The tail of an outdoor robot has a large opening for its charging contacts. One removable panel has to close the tail against rain and carry the contact block. 30 a year.

Measure up from the hull's underside and out from the middle. The rear wall is 460 mm wide over the hull's sides and 149 high, and a sloping hatch starts at its top edge.

- Foam on the wall is held to a 2 mm gap by spacers at the wall's threads.
- M5 threads in the wall: 19 up, 60 and 180 out; 65 up, 206 out; 123 up, 200 out, where hatch clips share the screw.
- M4 threads in the wall: 135 up, at the middle and 100 out.
- The contact block is 310 x 84, centred 83 up. Its recess, 276 x 56 with 8 mm corners, must stay open to the dock.
- M4 threads in the block, from its centre: 145 out and 23 up or down; 48 out and 33 up or down.

The panel's work is to press foam evenly and hold a block, and neither needs a fold. A flat 2 mm blank of 5052-H32, laser-cut and powder-coated, is enough, because a screw stands at least every 120 mm along its long edges.

It is 460 mm wide, flush with the hull's sides, and 145 mm high. That leaves 2 mm free at the bottom and at the top, where the hatch begins. The corners are rounded to 4 mm so that the coating holds on them.

The window copies the block's recess, 276 x 56 mm with 8 mm corners, so the dock meets no step. The block hangs on the panel by eight M4 screws, and the two come off together. Eight 5.5 mm and three 4.5 mm holes fasten the panel to the wall.

The model, in build123d:

```python
"""Rear panel. Heights count from the ground; the hull's underside, the brief's datum, lies at FLOOR_Z, 85 up."""

from build123d import *

SIDES = (-1, 1)
HULL_W = 230
SKIN = 2
FLOOR_Z = 85
TAIL = (512, 234)
CONTACT_Z = 168
RECESS = (276, 56, 14)
SEAL_GAP = 2
SEAL_PITCH = 100
THREAD = {3: (0.5, 3.4), 4: (0.7, 4.5), 5: (0.8, 5.5), 6: (1, 6.6), 8: (1.25, 9), 10: (1.5, 11)}
UNDER = (Align.CENTER, Align.CENTER, Align.MAX)


def grid_of(long, wide, z=0):
    return [Pos(u * long / 2, v * wide / 2, z) for u in SIDES for v in SIDES]


def within(frame, spots):
    return [frame * spot for spot in spots]


def drill(spots, d, depth):
    with Locations(*spots):
        Cylinder(d / 2, depth, align=UNDER, mode=Mode.SUBTRACT)


def clear(spots, thread, depth):
    drill(spots, THREAD[thread][1], depth)


TAIL_FACE = Plane((TAIL[0] + SEAL_GAP, 0, 0), (0, 1, 0), (1, 0, 0))  # the rear panel's inside: x across, y is the height
PANEL_TOP_SCREWS = [TAIL_FACE.location * Pos(k * SEAL_PITCH, 220, SKIN) for k in (-1, 0, 1)]  # white heads
PANEL_SCREWS = [TAIL_FACE.location * Pos(y, 104, SKIN) for y in (-180, -60, 60, 180)] + [TAIL_FACE.location * Pos(side * 206, 150, SKIN) for side in SIDES]
CLIP_SCREWS = [TAIL_FACE.location * Pos(side * 200, 208, 2 * SKIN) for side in SIDES]
BLOCK = TAIL_FACE.location * Pos(0, CONTACT_Z)
BLOCK_SCREWS = grid_of(RECESS[0] + 14, RECESS[1] - 10) + grid_of(96, RECESS[1] + 10)

with BuildPart() as panel:
    with BuildSketch(TAIL_FACE):
        with Locations((0, (FLOOR_Z + TAIL[1]) / 2)):
            RectangleRounded(2 * HULL_W, TAIL[1] - FLOOR_Z - 4, 4)
        with Locations((0, CONTACT_Z)):
            RectangleRounded(*RECESS[:2], 8, mode=Mode.SUBTRACT)
    extrude(amount=SKIN)
    clear(PANEL_SCREWS + CLIP_SCREWS, 5, 2 * SKIN)
    clear(PANEL_TOP_SCREWS + within(BLOCK * Pos(0, 0, SKIN), BLOCK_SCREWS), 4, SKIN)

result = panel.part
```
